Between the motor and the brush roller of a robot vacuum, one intermediate gear must slow the drive in two steps while turning on a fixed 3 mm steel pin. Heights count from the boss that it stands on: a brass motor pinion (module 0.8, 12 teeth, shift +0.3) runs 24 mm away at 6.7 to 10.2 mm, an acetal output gear (module 0.8, 24 teeth, shift -0.3) runs 15.2 mm away at 0.5 to 5.5 mm, and the cover's boss is at 10.1 mm. The motor makes 7,900 rpm, the overall reduction must be close to 7, a jam puts 0.2 N m on the output gear, and walls stand 20.5 mm from the pin; 50,000 a year.

At 24 mm from a 12-tooth pinion of module 0.8, the wheel has 48 teeth; at 15.2 mm from a 24-tooth gear, the small end has 14. That makes 48/12 x 24/14 = 6.86, and the gear turns at 1,975 rpm.

Both toothed ends are one PA6 moulding, so no joint has to carry the torque. Nylon runs quietly against both the brass and the acetal.

The small end is shifted by +0.3, since 14 teeth would otherwise be undercut. The wheel takes -0.3 to suit its pinion. In a jam the small teeth carry 0.2 / 0.0096 = 21 N over 5 mm, about 17 MPa with a form factor of 0.3.

The wheel's outer face is hollowed to a 2 mm web between hub and rim, so that it cools evenly and stays round. The gear is 9.7 mm long and has 0.4 mm of end play. Its 3.15 mm bore runs freely on the pin.

The part in FreeCAD (millimetres):

```python
"""Roller idler gear. z = 0 is the top of the boss that it stands on."""

import math
import FreeCAD as App
import Part
from FreeCAD import Vector

ROLLER_STAGE_1, ROLLER_STAGE_2 = (0.8, 12, 48), (0.8, 14, 24)
SHIFT, BACKLASH = 0.3, 0.16  # in modules
LEAD_IN = 0.3


def toward(point, distance, angle):
    return point + Vector(distance * math.cos(math.radians(angle)), distance * math.sin(math.radians(angle)), 0)


def outline(*points):
    """A face from corner to corner; a pair of points is an arc through the first to the second."""
    edges, at = [], points[0]
    for point in (*points[1:], points[0]):
        if isinstance(point, tuple):
            middle, point = point
            edges.append(Part.Arc(at, middle, point).toShape())
        elif at.distanceToPoint(point) > 1e-6:
            edges.append(Part.LineSegment(at, point).toShape())
        at = point
    return Part.Face(Part.Wire(edges))


def teeth(module, count, shift):
    """A spur gear's outline at 20 degrees, with a tooth on +x."""
    pressure, pitch = math.radians(20), module * count / 2
    base, tip, root = pitch * math.cos(pressure), pitch + module * (1 + shift), pitch - module * (1.25 - shift)
    involute = lambda r: math.tan(math.acos(base / r)) - math.acos(base / r)
    thickness = module * (math.pi / 2 + 2 * shift * math.tan(pressure) - BACKLASH / 2)
    half = lambda r: math.degrees(thickness / (2 * pitch) + involute(pitch) - involute(max(r, base)))
    foot = max(base, root)
    middle, path = (foot + tip) / 2, []
    for k in range(count):
        at = lambda r, way: toward(Vector(0, 0, 0), r, k * 360 / count + way * half(r))
        path += [at(root, -1), at(foot, -1), (at(middle, -1), at(tip, -1)), at(tip, 1), (at(middle, 1), at(foot, 1)), at(root, 1)]
    return outline(*path)


def pinion_teeth(stage):
    return teeth(stage[0], stage[1], SHIFT)


def wheel_teeth(stage):
    return teeth(stage[0], stage[2], -SHIFT)


def prism(face, start, end):
    """The face extruded from start to end."""
    return face.translated(Vector(0, 0, start)).extrude(Vector(0, 0, end - start))


def disc(d, start, end):
    return Part.makeCylinder(d / 2, end - start, Vector(0, 0, start))


def seat(d, mouth, end):
    """A hole with a lead-in."""
    chamfer = Part.makeCone(d / 2 + LEAD_IN, d / 2, LEAD_IN, Vector(0, 0, mouth))
    return disc(d, mouth, end).fuse(chamfer)


def cored(root_r, hub_d, start, end):
    """The ring between a wheel's hub and rim."""
    return disc(2 * root_r - 3.6, start, end).cut(disc(hub_d, start, end))


def root_r(stage):
    return stage[0] * (stage[2] / 2 - 1.25 - SHIFT)


gear = prism(wheel_teeth(ROLLER_STAGE_1), 6, 9.9)
gear = gear.cut(cored(root_r(ROLLER_STAGE_1), 9.6, 8, 9.9))
gear = gear.fuse(prism(pinion_teeth(ROLLER_STAGE_2), 0.2, 6)).removeSplitter()
gear = gear.cut(seat(3.15, 0.2, 11))

result = gear
Part.show(result)
```
